Design the shaft that carries and drives one wheel of an outdoor robot. Datum: the body's outer wall face, outward positive, mm.

- Inner bearing, 15 × 24 × 5: −29.9 to −24.9. Its outer ring floats.
- Outer bearing, 17 × 30 × 7: 1.5 to 8.5. It takes thrust both ways. A 2 mm spacer and a 10 mm lock collar of 17.05 bore follow it outward.
- Drive: a loose bronze disc, inner bore 9, face at −30.8, with a slot 5 wide and 4 deep; 0.4 end play at each of its faces.
- Wheel hub: 16 long from 52, bore 12, with a keyway for a 4 × 4 × 12 key; held by a 2 mm washer and an M10 lock nut at 20 N m.
- Wheel's middle at 59.5, radius 127: 74 N standing, tripled over bumps, and 52 N sideways in turns. Torque up to 6.8 N m.
- Both bearings are mounted from the inner end, on the bench. Wet outdoors. 160 a year.

Everything except the wheel goes on from the inner end, so the diameters step up from there: a 14.8 mm nose, a 15.01 mm journal, a 16.8 mm shank and a 17.01 mm journal. Each bearing slips freely until it reaches its press fit. The small one stops on the shank's shoulder. The large one is held by a circlip in a groove and, outward, by the collar.

The inner end is milled to a tenon 4.95 mm wide and 4 mm high, so the coupling needs no second hub.

C45, bought quenched and tempered as C45+QT, suits journals, thread and tenon alike. It rusts, so it is painted black wherever nothing is seated, slides or is screwed on. The 13 mm neck starts 37 mm from the wheel's middle. Over a bump in a turn it sees 222 × 0.037 + 52 × 0.127 = 14.8 N m, or 69 MPa.

A 17 mm shoulder takes the hub. The spigot is 15.5 mm long, half a millimetre short of the hub, so the nut clamps the hub and not the spigot. Its 10 kN puts 215 MPa of tension on the 7.7 mm thread relief, the most stressed section; with the twist of tightening that makes some 290, against a yield near 305 for normalised bar over 16 mm. That would be too little: at the same 20 N m a slippery thread can raise the clamp by a quarter, to 12.5 kN, and the stress to some 340 MPa, so the relief would stretch. Hence the C45+QT, which yields at 430 in this size, a quarter above even that.

The part in CadQuery (millimetres):

```python
"""Axle, turned from C45+QT bar. z = 0 is the inner end, whose tenon runs along x in the coupling's disc; the outer end has the wheel's spigot and an M10 stub."""

import cadquery as cq

TRACK = 474
RIM_T = 1.5
PLATE = 3
TUB_W = 355
SIDE_X = TUB_W / 2
INNER_X = 138
SPOT_FACE = 0.3
SEAT_CHAMFER = 0.4
ROOT_R = 0.4
MOTOR_PLATE_L = 18
MOTOR_X = INNER_X - PLATE / 2 + SPOT_FACE - MOTOR_PLATE_L
COUPLING_D, COUPLING_HUB_L = 18, 12
COUPLING_X = MOTOR_X + 5.5
TENON_W, TENON_H, TENON_PLAY = 5, 4, 0.05  # on hub and axle; they slide in the disc's slots, in molybdenum disulphide grease
DISC_L = 10
DISC_PLAY = 0.4
DISC_X = COUPLING_X + COUPLING_HUB_L + DISC_PLAY
BEARING_W = 7
INBOARD_W = 5
BEARING_OUT = 1.5  # from the side wall
BEARING_X = SIDE_X + BEARING_OUT
AXLE_GROOVE = (16.2, 1.1)
SPACER = (17.2, 21, 2)  # keeps the lock collar off the outer bearing's housing
COLLAR_W = 10
LOCK_COLLAR_X = BEARING_X + BEARING_W + SPACER[2] + COLLAR_W / 2
AXLE_X = DISC_X + DISC_L + DISC_PLAY - TENON_H  # its inner end
AXLE_D, SHANK_D, JOURNAL_D = 13, 16.8, 17.01  # the bearing slips over the shank and is pressed onto the journal
NOSE_D, INBOARD_JOURNAL_D = 14.8, 15.01  # the inboard bearing slips over the nose and is pressed up to the shank
INBOARD_AT, INBOARD_ROOT_R, SHANK_CHAMFER = TENON_H + 0.5, 0.2, 0.2
SHANK_AT = INBOARD_AT + INBOARD_W
GROOVE_AT = BEARING_X - AXLE_GROOVE[1] - AXLE_X
SHANK_END = GROOVE_AT - 3
JOURNAL_L = LOCK_COLLAR_X + COLLAR_W / 2 - AXLE_X
NECK = JOURNAL_L + (JOURNAL_D - AXLE_D) / 2
LEAD_IN = 0.5
FLANGE_T = 6
FLANGE_L = 16
FLANGE_X = TRACK / 2 - RIM_T - FLANGE_T
SHOULDER = FLANGE_X - AXLE_X
SHOULDER_D, SHOULDER_L, SHOULDER_RAMP = 17, 2, 4
SPIGOT_D, SPIGOT_L, SPIGOT_PLAY = 12, FLANGE_L - 0.5, 0.04
KEY, KEY_AT = (4, 4, 12), SHOULDER + 7.5  # width, height and length to DIN 6885 A
KEY_SUNK = 2.5
STUB_D = 10
STUB_L = 16
STUB_CHAMFER = 1.2
STUB_RELIEF = (7.7, 3)
CENTRE_HOLE, NOSE_CENTRE_HOLE = 4, 2.5
AXLE_L = SHOULDER + SPIGOT_L + STUB_L

nose, inboard, shank, journal, neck = NOSE_D / 2, INBOARD_JOURNAL_D / 2, SHANK_D / 2, JOURNAL_D / 2, AXLE_D / 2
spigot, stub, groove, land, step = (SPIGOT_D - SPIGOT_PLAY) / 2, STUB_D / 2, AXLE_GROOVE[0] / 2, SHOULDER - SHOULDER_L, SHOULDER + SPIGOT_L
relief, thread_start = STUB_RELIEF[0] / 2, step + STUB_RELIEF[1]

axle = (
    cq.Workplane("XZ")
    .moveTo(0, NOSE_CENTRE_HOLE / 2)
    .lineTo(NOSE_CENTRE_HOLE / 2, 0)
    .lineTo(nose - SEAT_CHAMFER, 0)
    .lineTo(nose, SEAT_CHAMFER)
    .lineTo(nose, TENON_H)
    # inboard bearing's seat
    .lineTo(inboard, INBOARD_AT)
    .lineTo(inboard, SHANK_AT - INBOARD_ROOT_R)
    .tangentArcPoint((INBOARD_ROOT_R, INBOARD_ROOT_R))
    .lineTo(shank - SHANK_CHAMFER, SHANK_AT)
    .lineTo(shank, SHANK_AT + SHANK_CHAMFER)
    .lineTo(shank, SHANK_END)
    # journal and its groove
    .lineTo(journal, SHANK_END + LEAD_IN)
    .lineTo(journal, GROOVE_AT)
    .lineTo(groove, GROOVE_AT)
    .lineTo(groove, GROOVE_AT + AXLE_GROOVE[1])
    .lineTo(journal, GROOVE_AT + AXLE_GROOVE[1])
    .lineTo(journal, JOURNAL_L)
    .lineTo(neck, NECK)
    .lineTo(neck, land - SHOULDER_RAMP)
    .lineTo(SHOULDER_D / 2, land)
    .lineTo(SHOULDER_D / 2, SHOULDER)
    # spigot
    .lineTo(spigot + ROOT_R, SHOULDER)
    .tangentArcPoint((-ROOT_R, ROOT_R))
    .lineTo(spigot, step - LEAD_IN)
    .lineTo(spigot - LEAD_IN, step)
    # stub
    .lineTo(relief, step)
    .lineTo(relief, thread_start)
    .lineTo(stub, thread_start)
    .lineTo(stub, AXLE_L - STUB_CHAMFER)
    .lineTo(stub - STUB_CHAMFER, AXLE_L)
    .lineTo(CENTRE_HOLE / 2, AXLE_L)
    .lineTo(0, AXLE_L - CENTRE_HOLE / 2)
    .close()
    .revolve(360, (0, 0), (0, 1))
)

# what is milled away from the round end, on each side, to leave the tenon
half, c = (TENON_W - TENON_PLAY) / 2, SEAT_CHAMFER
beside_tenon = (
    cq.Workplane("YZ")
    .polyline([(half - c, 0), (COUPLING_D, 0), (COUPLING_D, TENON_H), (half, TENON_H), (half, c)])
    .close()
    .extrude(shank, both=True)
)
axle = axle.cut(beside_tenon).cut(beside_tenon.mirror("XZ"))

keyway = (
    cq.Workplane("ZX")
    .workplane(offset=SPIGOT_D / 2 - KEY_SUNK)
    .center(KEY_AT, 0)
    .slot2D(KEY[2], KEY[0])
    .extrude(KEY[1])
)

result = axle.cut(keyway)
```
